A terminal box stands on the flat top of a hot motor casting, and this part keeps dust and water jets (IP65) out of the joint. Take the centre of the box's four M4 screws as datum; they form a rectangle 34 mm across the motor by 33 mm along it. Round each screw lies a steel washer, 12 mm across and 1.6 thick, on which the box stands metal to metal. Leads rise through a 33 mm window between the screws. Along the motor, the two faces overlap only 27.5 mm each way from the datum; across it there is ample room. The casting may reach 110 °C. 3,000 a year.

At 110 °C nitrile would harden, so the gasket is fluoroelastomer. It is cut from 2 mm sheet on a steel-rule die, which needs little tooling.

The washers fix the gap at 1.6 mm, so the rubber is squeezed by 20 % however hard the screws are tightened.

It is one closed band, 4 mm wide, that runs round the outside of all four washers at 0.2 mm distance. Screws and lead window both lie inside it, so no screw hole needs its own seal. The outline is 54.4 × 53.4 mm with 10.2 mm corners. It stays 0.8 mm inside the narrow overlap along the motor.

The model, in OpenSCAD:

```openscad
// Base gasket.

$fn = 96;

base_gasket = 2;       // free
base_gasket_set = 1.6; // squeezed
base_gasket_band = 4;  // wide
stop_washer = [4.3, 12, base_gasket_set]; // DIN 7349: the box is clamped and earthed through four of these
hold_down_pitch = [34, 33];

eps = 0.01;

// Outline that passes the four stop washers at this distance.
module round_stops(room) {
    corner = stop_washer[1] / 2 + room;
    offset(r = corner)
        square(hold_down_pitch, center = true);
}

difference() {
    linear_extrude(height = base_gasket)
        round_stops(0.2 + base_gasket_band);
    translate([0, 0, -eps])
        linear_extrude(height = base_gasket + 2 * eps)
            round_stops(0.2);
}
```
